Two neighbouring 28 mm rings of a servo motor's rotor are stacked from this sheet, which carries the magnets' flux and turns with a 35.04 mm shaft that has a keyway 6 mm wide with its floor at radius 15.6 mm. Eight glued arc magnets, 45 degrees apart and each spanning 38, rest at radius 32.05 mm and must be held at their angles while the glue sets; measured from the keyway, the middle of the nearest gap between two magnets stands 1.25 degrees one way in one ring and 1.25 degrees the other way in the next. A full rotor has 336 sheets of this kind and its relatives and passes 136 N m at peak; low inertia is wanted, and 336,000 of this sheet are needed a year.

Turning a sheet over reverses its angle, so one sheet with its ribs 1.25 degrees off the tab serves both rings. It is stamped from 0.5 mm M400-50A.

The 64 mm rim has eight ribs, 3.7 mm wide and 0.8 mm high. The magnets leave 3.9 mm between them, so each drops between two ribs with about 0.1 mm a side.

The 35.00 mm bore is shrunk onto the shaft with 0.04 mm of grip. A sheet passes only 136 / 336 = 0.4 N m, which friction carries easily. The 5.9 mm tab sets the angle and backs up the fit; it ends at radius 15.8 mm, clear of the keyway's floor.

Eight 9 mm holes lie under the middles of the magnets, where the flux parts to both sides and the iron is least needed. They take about a fifth off the sheet's inertia.

CAD program (CadQuery, mm):

```python
"""Rotor lamination."""

import cadquery as cq

SHEET_T = 0.5
SLOTS = 24
SLOT_PITCH = 360 / SLOTS
POLES, RINGS = 8, 6
RIB_W, RIB_H = 3.7, 0.8  # each magnet drops between two ribs, with 0.1 of play a side
STAGGER = SLOT_PITCH / RINGS  # the rings add up to one slot of skew
RING_TURNS = [(ring - (RINGS - 1) / 2) * STAGGER for ring in range(RINGS)]
MIDDLE_TURN = RING_TURNS[RINGS // 2]
ROTOR_D = 64
ROTOR_BORE, LIGHT_D, LIGHT_PCD = 35, 9, 50
TAB_W, TAB_R = 5.9, 15.8
turn = MIDDLE_TURN

rib = (
    cq.Workplane("XY")
    .box(2 * RIB_H, RIB_W, SHEET_T, centered=(True, True, False))
    .edges("|Z")
    .fillet(0.25)
    .val()
)
ribs = (
    cq.Workplane("XY")
    .polarArray(ROTOR_D / 2, turn, 360, POLES)
    .eachpoint(lambda loc: rib.moved(loc))
)
tab = (
    cq.Workplane("XY")
    .box(TAB_W, 3, SHEET_T, centered=(True, False, False))
    .translate((0, TAB_R, 0))
)

# Each is blanked from the slug that a stator sheet's bore leaves
sheet = (
    cq.Workplane("XY")
    .circle(ROTOR_D / 2)
    .circle(ROTOR_BORE / 2)
    .polarArray(LIGHT_PCD / 2, turn + 180 / POLES, 360, POLES)  # under the middle of each pole, where there is least flux
    .circle(LIGHT_D / 2)
    .extrude(SHEET_T)
    .union(ribs)
    .union(tab)
)

result = sheet
```
